- Joins the two sides of a server lifter's chassis and carries the foot of its mast.
- Heights are from the ground, depths from the mast's flat back.
- Two upright posts stand with their inner faces 470 mm apart. They reach from 80 to 190 mm high and from 0 to 60 mm deep.
- A floor plate lies on top, its underside at 195 mm.
- Two 8 mm plates meet the beam from below at 145 mm, near its middle.
- The mast is held by two M8 bolts from the front, 110 mm each side of the middle and 161 mm high, with nuts behind.
- Bolt heads of the drive start 52 mm deep.
- Load: 3 kN down at the middle, and 860 Nm twisting the beam forward, half to each post.
- Indoors, dry. 600 a year.

The beam is bent and twisted at once, so a closed section suits it. It is S355 hollow section, 40 deep, 50 high and 3 mm thick, sawn to 470 mm and welded between the posts. The height fills the space from 145 to 195 mm; the depth stays 12 mm clear of the drive's bolts.

As a simple span, 3,000 N × 470 / 4 gives 350 Nm, about 54 MPa. Half the twist, 430 Nm, gives 430,000 / (2 × 37 × 47 × 3) = 41 MPa of shear. Both are low for S355.

Tightening an M8 bolt across a hollow tube would pull its walls together. So the two holes are 14.2 mm through both walls, to take 14 mm steel sleeves that carry the clamping force. They sit 9 mm below the beam's middle, on the mast's bolt line. Powder coating follows welding.

CAD program (CadQuery, mm):

```python
"""Cross beam, drawn along z from one end; x runs to the back and y up.
The origin is the middle of the section, 20 mm deep and 170 mm high in the chassis."""

import cadquery as cq

TRACK = 260  # legs and castors, each side of the middle
POST_TUBE = (50, 60, 4)
BEAM_TUBE = (40, 50, 3)
BEAM_SLEEVE = (14, 9, 40)
FLOOR_Z = 200
FLOOR_T = 5
BEAM_HALF, BEAM_Z = TRACK - POST_TUBE[0] / 2, FLOOR_Z - FLOOR_T - BEAM_TUBE[1] / 2
ANGLE_Z = (186, 596)
ANGLE_PITCH = 50
ANGLE_BOLT_X = 110
SIDES = (-1, 1)


def box_tube(section, length):
    """Hollow section along z."""
    w, h, wall = section
    bore = (
        cq.Workplane("XY")
        .box(w - 2 * wall, h - 2 * wall, length, centered=(True, True, False))
        .edges("|Z")
        .fillet(2)
    )
    return (
        cq.Workplane("XY")
        .box(w, h, length, centered=(True, True, False))
        .edges("|Z")
        .fillet(wall + 2)
        .cut(bore)
    )


BEAM_BOLTS = [(ANGLE_Z[0] - ANGLE_PITCH / 2 - BEAM_Z, BEAM_HALF + s * ANGLE_BOLT_X) for s in SIDES]

bolt_holes = (
    cq.Workplane("YZ", origin=(-BEAM_TUBE[0] / 2, 0, 0))
    .pushPoints(BEAM_BOLTS)
    .circle((BEAM_SLEEVE[0] + 0.2) / 2)
    .extrude(BEAM_TUBE[0])
)

beam = box_tube(BEAM_TUBE, 2 * BEAM_HALF).cut(bolt_holes)

result = beam
```
